Machine builders add their own cables to a robot, and these enter its junction housing through a removable panel. Design that panel.

- It covers a window of 250 × 151 mm, the long way up a sloping sheet-metal front.
- Round the window lie six blind M4 nuts: 84.5 mm to each side of its middle, each row at 0 and 133 mm up and down the slope.
- Between panel and housing lies a soft foam gasket, squeezed from 3 to 2 mm.
- The neighbouring panel begins 93.5 mm to one side of the window's middle.
- Ten ways for M25 × 1.5 fittings, up to 35 mm across their corners. Unused ways get plugs.
- Fittings must be changed from outside, without a nut behind.
- IP65, spray and release agent.
- The housing also holds the robot's 400 V motor leads, the largest 4 × 6 mm², and an M8 earth screw.
- 400 a year.

Since no nut may sit behind, the fittings have to screw into the panel itself. 4 mm S235 plate gives an M25 × 1.5 thread a little over two and a half turns, enough to pull a fitting's seal down, and it stays flat on soft foam between six screws.

The blank is laser-cut to 280 × 185 mm, which covers the window by 15 mm at the ends and 17 mm along the sides. That leaves 1 mm to the neighbouring panel. Six 4.5 mm holes take the M4 screws.

The ten ways are tapped after cutting. Four stand in a row across one end and six are spread over the rest. The closest pair is 38 mm apart, so fittings 35 mm across still turn freely. The panel is tumbled to break its edges, then powder-coated with the ten threads plugged: 0.07 mm of powder on each flank would take 0.28 mm off their pitch diameter, and fittings would jam.

The panel's screws give it no sure earth: it lies on foam, their heads sit on powder, and a chafed 400 V lead could make it live. So an M6 stud, 16 mm long, is welded to its inner face after tumbling and capped while the panel is coated. It stands 40 mm down the slope from the window's middle, 59 mm from the nearest way. The wiring's designer is asked for a 6 mm² earth lead from it to the housing's M8 earth screw, as thick as the cores of the largest motor lead and with enough slack to lift the panel off.

The part in CadQuery (millimetres):

```python
"""Option panel. x runs up the slope and z = 0 lies on the gasket; the window's middle is at x = 0, y = -59.5, and the neighbouring panel lies toward +y."""

import cadquery as cq

CLEARANCE = {4: 4.5}

PANEL_L = 280
PANEL_EDGES = (-152, 33)
y0, y1 = PANEL_EDGES
PANELS_SPOTS = [(x, y) for x in (7 - PANEL_L / 2, 0, PANEL_L / 2 - 7) for y in (y0 + 8, y1 - 8)]
PANEL_T = 4
STUD_D, STUD_L, STUD_AT = 6, 16, (-40, -59.5)  # M6 weld stud for the earth lead, kept free of powder
BLANKS = [(102, -114), (60, -114), (18, -114), (18, -72), (70, -2), (22, -2), *((-96, -116 + 38 * k) for k in range(4))]

panel = (
    cq.Workplane("XY", origin=(0, (y0 + y1) / 2, 0))
    .box(PANEL_L, y1 - y0, PANEL_T, centered=(True, True, False))
    .edges("|Z")
    .fillet(6)
    .faces(">Z")
    .workplane(origin=(0, 0, PANEL_T))
    .pushPoints(PANELS_SPOTS)
    .hole(CLEARANCE[4])
    .pushPoints(BLANKS)  # spare ways
    .hole(25)
)

# the earth stud, on the inner face
stud = cq.Workplane("XY").moveTo(*STUD_AT).circle(STUD_D / 2).extrude(-STUD_L)

result = panel.union(stud)
```
